Lower half of the pistol-shaped handle of a car charging connector. x runs back from the front face, y up, z sideways, mm.

- Contact nose on the x axis: groove 53.2 across from x 0 to 3.15 with a 53 x 2 O-ring; flange 63 across from x 3.3 to 5.9
- Grip axis starts at x 68, drops 42° and ends 102 further on. There a snap cap, with a 47.2 mouth and 48 inside, ties the halves together.
- Upper half meets it at y -7.5 up to x 45, then at y 7 at x 61, then 7 to 5 under the grip axis. Its skirt laps outside.
- Two 3.5 x 45 screws from below at x 25.5, z ±12 enter the upper half's posts, which end at y 6.
- Cable 12.5 on the grip axis. A clamp bar 66 down the grip, with upright screws at x 118.9, z ±10.8, must hold 150 N.
- Rain, bare hands, live cores inside; 20,000 a year

The half is a shell that must be stiff, insulating and good to hold: flame-retardant PC, injection moulded with 3 mm walls. The mould opens along y, and two slides form the flanks and the tail.

- **Nose:** a 3 mm lip with a 56.4 mm bore sits in the groove. It leaves the 2 mm O-ring 1.6 mm, and the flange behind it takes the pull.
- **Cable:** a 3 mm cradle bites 1 mm into the sheath. Its two bosses stand upright rather than square to the grip, so they need no slide. They carry the clamp bar's screws, and ribs back them.
- **Joint:** a lip rises 2 mm past the seam inside the upper skirt, with 0.15 mm play for sealant.
- **Screws:** posts rise to y 6, and the heads sit in a pocket at y -29.5. That leaves 45 - 35.5 = 9.5 mm of screw, tip included, in the upper half.
- **Tail:** this shell's share of a 47 mm spigot carries a 48 mm bead for the cap.

The model, in CadQuery:

```python
"""Lower handle."""

from math import cos, radians, sin, tan
import cadquery as cq

DRAFT = 0.6
SCREW_PILOT = {2.9: 2.4, 3.5: 2.9}  # thread-forming screws
CABLE_D = 12.5
WALL = 3
BITE = 1  # of cradle and clamp bar alike, so that the cable stays on the grip axis
LIP_R = 28.2
KNEE_X, BEND, GRIP_L, TAIL_R = 68, 42, 102, 25.7
ALONG = (cos(radians(BEND)), -sin(radians(BEND)), 0)
UP = (sin(radians(BEND)), cos(radians(BEND)), 0)
HANDLE_SCREWS, POCKET_X, POCKET, POCKET_Y, POCKET_RIB = [(25.5, -12), (25.5, 12)], 20.5, (19, 32), -29.5, 1.6
POST_Y, LAP, SKIRT, ROOM_FLARE = 6, 2, 1.7, 0.045
CLAMP_X = 66
BAR_UP = 2.7
BAR = (11, 32, 4)
BAR_HOLES = [(0, -10.8), (0, 10.8)]
BAR_BOSS = 7.2
BAR_SEAT = 1.2
SEAM_Y = -7.5
SPIGOT_R, SPIGOT_L, BEAD_R = 23.5, 3.8, 24


def grip(along, up):
    return KNEE_X + along * ALONG[0] + up * UP[0], along * ALONG[1] + up * UP[1]


HANDLE = [(-16, 35.3, -16, -35.3, 70.6, 2, 3), (0, 35, 0, -35, 70, 2, 3), (16, 34.7, 17, -34.7, 69.4, 2, 3), (32, 34.3, 34, -34.6, 68.5, 2, 3),
          (45, 34, 44, -32.6, 64, 2.1, 3), (57, 31.2, 54, -29, 57, 2.3, 3), (68, 25.4, 64, -27, 49.5, 2.4, 3),
          (80, 16, 72, -29, 44, 2.4, 3), (*grip(17, 20.7), *grip(32, -18.8), 40.5, 2.4, 3),
          (*grip(38, 21.7), *grip(47, -19.3), 39, 2.4, 3), (*grip(58, 22.9), *grip(63, -19.9), 40, 2.3, 3),
          (*grip(73, 23.9), *grip(77, -20.4), 42.5, 2.2, 3), (*grip(83, 24.6), *grip(86.5, -20.6), 45.5, 2.1, 3),
          (*grip(91, 25.1), *grip(93, -25), 49, 2, 3.5),
          *((*grip(along, TAIL_R), *grip(along, -TAIL_R), 2 * TAIL_R, 2, 3.9) for along in (98, 104, 110))]
SEAM = [(-40, SEAM_Y), (45, SEAM_Y), (61, 7), grip(10, -7), grip(GRIP_L + 60, -4)]


def post(place, d, tip, root):
    """A drafted boss or core pin along y, d across at its tip."""
    root_r = d / 2 + abs(tip - root) * tan(radians(DRAFT))
    return (
        cq.Workplane("XY", origin=place)
        .polyline([(0, tip), (d / 2, tip), (root_r, root), (0, root)])
        .close()
        .revolve(360, (0, 0, 0), (0, 1, 0))
    )


def pad(place, length, width, root, tip, draft=1):
    """A drafted rib or pocket along y, length x width at its root."""
    return (
        cq.Workplane(cq.Plane(place, (1, 0, 0), (0, 1, 0)))
        .workplane(offset=root)
        .rect(length, width)
        .extrude(tip - root, taper=draft)
    )


def half_space(origin, normal):
    """All that lies ahead of a plane square to the handle's middle plane."""
    return cq.Workplane(cq.Plane(origin, (0, 0, 1), normal)).rect(500, 500).extrude(500)


def section(x0, y0, x1, y1, width, n, wall, room):
    """A section of the handle's skin, or of the room in the lower shell, which opens past the seam."""
    middle, up = cq.Vector(x0 + x1, y0 + y1) * 0.5, cq.Vector(x0 - x1, y0 - y1) * 0.5
    across = cq.Vector(0, 0, width / 2 - (wall + 0.3 if room else 0))
    if room:
        up = up.normalized() * (wall - up.Length)
    spots = []
    for a in range(-90, 91, 15) if room else range(0, 360, 15):
        u, v = cos(radians(a)), sin(radians(a))
        size = (abs(u) ** n + abs(v) ** n) ** (1 / n)
        spots.append((u / size, v / size))
    if room:
        left, right = [[(-past, way * (1 + past * ROOM_FLARE)) for past in (0.3, 0.6)] for way in (-1, 1)]
        spots = left[::-1] + spots + right
    points = [middle + up * u + across * v for u, v in spots]
    if room:
        curve = cq.Edge.makeSpline(points, parameters=list(range(len(points))))
        return cq.Wire.assembleEdges([curve, cq.Edge.makeLine(points[-1], points[0])])
    curve = cq.Edge.makeSpline(points, periodic=True, parameters=list(range(len(points) + 1)))
    return cq.Wire.assembleEdges([curve])


def handle_body(room=False):
    rows = HANDLE
    for _ in range(2):  # cutting the corners between sections smooths the skin
        rows = [rows[0], *([p + (q - p) * f for p, q in zip(a, b)] for a, b in zip(rows, rows[1:]) for f in (0.25, 0.75)), rows[-1]]
        del rows[1], rows[-2]
    return cq.Workplane(obj=cq.Solid.makeLoft([section(*row, room) for row in rows]))


def below_seam(lift=0):
    """All that lies on the lower shell's side of the seam."""
    corners = [*SEAM[::-1], (SEAM[0][0], -150), (SEAM[-1][0], -150)]
    outline = cq.Wire.makePolygon([cq.Vector(*p) for p in corners], close=True)
    for corner, radius in zip(SEAM[1:4], (11, 3, 20)):
        spot = cq.Vector(*corner)
        vertex = min(outline.Vertices(), key=lambda v: (v.Center() - spot).Length)
        outline = outline.fillet2D(radius, [vertex])
    if lift:
        outline = outline.offset2D(lift)[0]
    return cq.Workplane("XY").add(outline).toPending().extrude(80, both=True)


skin = handle_body()


def within_seam(inset):
    """The seam's outline as seen along y, inset from the skin."""
    line = cq.Wire.makePolygon([cq.Vector(*p) for p in [(-4, SEAM_Y), *SEAM[1:4], grip(GRIP_L + 2, -5)]])
    side = []
    for p in line.positions([k / 20 for k in range(21)]):
        ray = cq.Edge.makeLine(p, p + cq.Vector(0, 0, 60))
        side.append((p.x, ray.intersect(skin.val()).Edges()[0].Length() - inset))
    other = [(x, -z) for x, z in reversed(side)]
    return (
        cq.Workplane("XZ")
        .spline(side)
        .lineTo(*other[0])
        .spline(other[1:], includeCurrent=True)
        .close()
        .extrude(100, both=True)
    )


def lap_band(play):
    """The lower shell's lip, which lies inside the upper shell's skirt and rises to the axis beside the nose."""
    return (
        below_seam(LAP)
        .cut(below_seam(-1))
        .union(cq.Workplane("XY", origin=(0, SEAM_Y / 2, 0)).box(2 * (WALL + 1.2 - play), -SEAM_Y, 80))
        .intersect(half_space((grip(GRIP_L - 2, -5)[0] - play, 0, 0), (-1, 0, 0)))
        .intersect(within_seam(SKIRT + play))
    )


HANDLE_CLAMP = (*grip(CLAMP_X, BAR_UP), 0)
HANDLE_POSTS = [(x, 0, z) for x, z in HANDLE_SCREWS]


def bar_bed():
    """A cradle that bites the sheath, ribbed to the two bosses of the clamp bar."""
    x, floor, top = (BITE - BAR_UP - CABLE_D / 2) * sin(radians(BEND)), -36, -0.5
    clamp_x, clamp_y, _ = HANDLE_CLAMP
    cable = (
        cq.Workplane(cq.Plane((*grip(CLAMP_X, BITE), 0), UP, ALONG))
        .circle(CABLE_D / 2)
        .extrude(25, both=True)
    )
    bed = pad((clamp_x + x, clamp_y, 0), 3, 2 * BAR_HOLES[1][1] + 3.6, floor, top, DRAFT).cut(cable)
    for dx, z in BAR_HOLES:
        hole = (clamp_x + dx, clamp_y, z)
        bed = (
            bed.union(post(hole, BAR_BOSS, BAR_SEAT, floor))
            .union(pad((clamp_x + dx + x / 2, clamp_y, z), -x, 2.6, floor, top, DRAFT))
            .cut(post(hole, SCREW_PILOT[3.5] - 0.4, -22, BAR_SEAT))
        )
    return bed


# the room inside, less its ribs and posts
room = (
    handle_body(room=True)
    .intersect(half_space((WALL, -LIP_R, 0), (cos(radians(1)), sin(radians(1)), 0)))
    .cut(bar_bed())
    .cut(pad((POCKET_X, 0, 0), POCKET[0] + 5, POCKET[1] + 5, -36, POCKET_Y + 2.5))
)
for place in HANDLE_POSTS:
    room = room.cut(post(place, 7.4, POST_Y, -35))
# lip round the nose
room = room.union(cq.Workplane("YZ").workplane(offset=-1).circle(LIP_R).extrude(WALL + 1))

# spigot and bead for the tail cap
tail = (*grip(GRIP_L, 0), 0)
spigot = (
    cq.Workplane(cq.Plane(tail, UP, (0, 0, -1)))
    .polyline([(0, -1), (SPIGOT_R, -1), (SPIGOT_R, 2), (BEAD_R, 2.2), (BEAD_R, 2.6), (SPIGOT_R - 0.1, SPIGOT_L), (0, SPIGOT_L)])
    .close()
    .revolve(360, (0, 0, 0), (0, 1, 0))
)

# the whole handle
blank = (
    skin.intersect(half_space((0, 0, 0), (1, 0, 0)))
    .intersect(half_space(tail, (-ALONG[0], -ALONG[1], 0)))
    .union(spigot)
    .cut(room)
)

lower = below_seam().union(lap_band(0.15)).union(pad(HANDLE_CLAMP, 18, BAR[1] - 2, -20, BAR[2]))
for place in HANDLE_POSTS:
    lower = lower.union(post(place, 9, POST_Y + 1, -10))

shell = blank.intersect(lower)
for way in (-1, 1):
    x = POCKET_X + way * (POCKET[0] + POCKET_RIB) / 4
    shell = shell.cut(pad((x, 0, 0), (POCKET[0] - POCKET_RIB) / 2, POCKET[1], -36, POCKET_Y))
for place in HANDLE_POSTS:
    shell = shell.cut(post(place, 3.8, POCKET_Y, POST_Y))

result = shell
```
